- One of three pins that centre a wafer pod on a load port. Pods slide into place on them at every set-down, and the place must repeat.
- Datum: the pin's axis and the carrying plate's top.
- Pod side, by SEMI E57: 12 mm across, 13 high. A rounding of 15 mm radius touches both flanks of a 90° groove, 4.2 mm from the axis and 10.3 up.
- Plate side: aluminium, 16 mm thick, with a reamed seat 8 mm wide and 8 deep, chamfered 0.5 at its mouth. An M4 screw comes up from below.
- Load on the front pin, which takes most: 0.4 x (88 N pod + 161 N clamp) + 5.3 N m of tipping / 0.2 m = 126 N.
- Clean room; wiped with alcohol and water.
- 1200 a year.

Each pod rubs on two small spots of the rounding, and wear there would both shift the pod and shed particles. That asks for a hard stainless steel. 440C is turned and tapped while soft, hardened to 57 HRC, and then ground to the standard's form, since hardening distorts it.

Below the plate's top the pin narrows to a pilot of 7.98 mm, 7.5 long. With 0.02 mm of play in its seat it fixes the place sideways, and the shoulder fixes the height. The shoulder bears on a ring from 9 to 12 mm, about 50 mm². Most of its load is the pull of the tightened M4 screw, about 3000 N: (3000 + 126) N / 50 mm² = 63 MPa, which the plate's 6061-T6 carries, as it yields at about 250 MPa.

The corner between pilot and shoulder is rounded 0.5 mm, because a sharp one could crack in hardening; the seat's chamfer makes room for it. The M4 thread is blind and enters from below, so the face that meets the pod stays whole.

The part in CadQuery (millimetres):

```python
"""Kinematic pin."""

import math
import cadquery as cq

PITCH = {2: 0.4, 3: 0.5, 4: 0.7, 5: 0.8, 6: 1, 8: 1.25, 10: 1.5}
SLIP, LEAD_IN = 0.02, 0.5  # play of a locating fit; chamfer at the mouth of a seat
KINEMATIC_D, KINEMATIC_H, KINEMATIC_R, KINEMATIC_TOUCH, GROOVE_APEX = 12, 13, 15, 4.2, 14.5
PILOT_D, PILOT_L, DRILL_POINT = 8, 7.5, 140


def tap(m, depth):
    """Blind tapped hole, up from the pilot's end; the core hole runs three pitches deeper."""
    core = m - PITCH[m]
    mouth = -PILOT_L
    end = mouth + depth + 3 * PITCH[m]
    point = core / 2 / math.tan(math.radians(DRILL_POINT / 2))  # the drill's point
    return (
        cq.Workplane("XZ")
        .polyline([
            (0, mouth),
            (m / 2, mouth),
            (m / 2, mouth + depth),
            (core / 2, mouth + depth),
            (core / 2, end),
            (0, end + point),
        ])
        .close()
        .revolve(360, (0, 0), (0, 1))
    )


touch = (KINEMATIC_TOUCH, GROOVE_APEX - KINEMATIC_TOUCH)
r0, z0 = [v - KINEMATIC_R * math.sqrt(0.5) for v in touch]
shoulder = (KINEMATIC_D / 2, z0 + math.sqrt(KINEMATIC_R**2 - (KINEMATIC_D / 2 - r0) ** 2))
tip = (r0 + math.sqrt(KINEMATIC_R**2 - (KINEMATIC_H - z0) ** 2), KINEMATIC_H)

pin = (
    cq.Workplane("XZ")
    .moveTo(0, KINEMATIC_H)
    .lineTo(0, 0)
    .lineTo(KINEMATIC_D / 2, 0)
    .lineTo(*shoulder)
    .threePointArc(touch, tip)
    .close()
    .revolve(360, (0, 0), (0, 1))
)
pin = pin.union(cq.Workplane("XY").circle((PILOT_D - SLIP) / 2).extrude(-PILOT_L))
pin = (
    pin.faces("-Z").faces(">Z")
    .edges(cq.selectors.RadiusNthSelector(0))
    .fillet(LEAD_IN)  # against cracks in hardening
)
pin = pin.faces("<Z").edges().chamfer(0.5)
pin = pin.cut(tap(4, PILOT_L))

result = pin
```
